- The head of a truck's tiller: it holds the handlebar and houses a small input module, 50 × 15 × 12 mm.
- Datum: the middle of its underside, on a steel plate.
- Two M5 screws come up through the plate at x = ±46. A cable enters 8 mm behind centre, through 14 mm.
- Bar: 16 mm, crosswise, axis 29 mm up. It must not turn or slide.
- Throttles on the bar leave 109 mm between them. Their 2 mm leads enter 11.5 mm ahead of the bar.
- An M12 button stands on top at x = −25.
- A flat lid closes the front with four M3 screws, at x = ±46, 10 and 41 mm up.
- Load: 400 N at the end of a grip, 180 mm out.
- 300 a year.

A block of 6061-T6, 108 × 51 × 50 mm, is milled from the front and drilled from the other sides. At 300 a year this needs no casting tooling, and one pocket from the front makes the whole room for module and wiring.

The pocket is 78 wide and 44 deep. It leaves 15 mm of solid metal at each end, and those two ends do all the holding. The bar's bore runs through both, and an M5 set screw from behind locks the bar in each. With 400 N on a grip the nearer end takes 400 × (180 + 46.5) / 93 = 970 N. On 16 × 15 mm that is only 4 N/mm².

The same solid ends take the lid's M3 threads and the M5 threads from below, which are 13 deep and stop short of the bar. Floor, roof and back are 6 mm thick. Small cross holes of 3.2 mm bring the throttles' leads straight into the pocket.

The part in FreeCAD (millimetres):

```python
"""Tiller head. Its open front lies on z = 0 and its underside on y = 0, with y up; the brief's datum is at (0, 0, -25)."""

import FreeCAD as App
import Part
from FreeCAD import Vector

T5 = 4.76
SIDES = (-1, 1)
PITCH = {3: 0.5, 4: 0.7, 5: 0.8, 6: 1.0, 8: 1.25, 10: 1.5, 12: 1.0, 18: 1.0, 20: 1.5}  # from M12 up they are fine threads
POST_TOP = 930
HEAD_HALF, HEAD_TOP, HEAD_DEPTH, HEAD_SCREW_X = 54, 986, 50, 46
HEAD_Z = POST_TOP + T5
HEAD_H = HEAD_TOP - HEAD_Z
LID_SCREWS = [(s * HEAD_SCREW_X, HEAD_H / 2 + k * 15.5) for s in SIDES for k in SIDES]
BAR_Z = 964
BAR_D = 16
THROTTLE_LEAD_Y = 11.5
LIFT_BUTTON_X = -25

X, Y, Z = Vector(1, 0, 0), Vector(0, 1, 0), Vector(0, 0, 1)


def upright_edges(shape, y):
    """The edges along z at height y."""
    return [e for e in shape.Edges if e.BoundBox.ZLength > 1 and abs(e.CenterOfMass.y - y) < 1e-3]


def oblong(x0, y0, x1, y1, depth, low_radius, high_radius):
    """A block from z = 0 down to -depth, with its edges along z rounded."""
    block = Part.makeBox(x1 - x0, y1 - y0, depth, Vector(x0, y0, -depth))
    block = block.makeFillet(low_radius, upright_edges(block, y0))
    return block.makeFillet(high_radius, upright_edges(block, y1))


def tapped(d, depth, mouth, way):
    """The room of a blind tapped hole, from its mouth along way: thread, tap drill and point."""
    core = round(d - PITCH[d] + 0.01, 1)
    floor = depth + 2 * PITCH[d]
    thread = Part.makeCylinder(d / 2, depth, mouth, way)
    drill = Part.makeCylinder(core / 2, floor - depth, mouth + way * depth, way)
    point = Part.makeCone(core / 2, 0, 0.18 * core, mouth + way * floor, way)
    return thread.fuse(drill).fuse(point)


bar = (BAR_Z - HEAD_Z, -HEAD_DEPTH / 2)
head = oblong(-HEAD_HALF, 0, HEAD_HALF, HEAD_H, HEAD_DEPTH, 4, 2)
head = head.cut(oblong(-39, 6, 39, HEAD_H - 6, HEAD_DEPTH - 6, 8, 8))

cuts = [
    Part.makeCylinder(BAR_D / 2 + 0.015, 3 * HEAD_HALF, Vector(-1.5 * HEAD_HALF, *bar), X),
    Part.makeCylinder(1.6, 3 * HEAD_HALF, Vector(-1.5 * HEAD_HALF, bar[0], bar[1] + THROTTLE_LEAD_Y), X),
]
for x, y in LID_SCREWS:
    cuts.append(tapped(3, 7, Vector(x, y, 0), -Z))
for s in SIDES:
    cuts.append(tapped(5, 13, Vector(s * HEAD_SCREW_X, 0, bar[1]), Y))
    cuts.append(Part.makeCylinder(2.5, HEAD_DEPTH / 2, Vector(s * HEAD_SCREW_X, bar[0], -HEAD_DEPTH), Z))
cuts.append(Part.makeCylinder(7, 7, Vector(0, 0, bar[1] - 8), Y))
cuts.append(Part.makeCylinder(6, 7, Vector(LIFT_BUTTON_X, HEAD_H, bar[1]), -Y))

for c in cuts:
    head = head.cut(c)

result = head.removeSplitter()
Part.show(result)
```
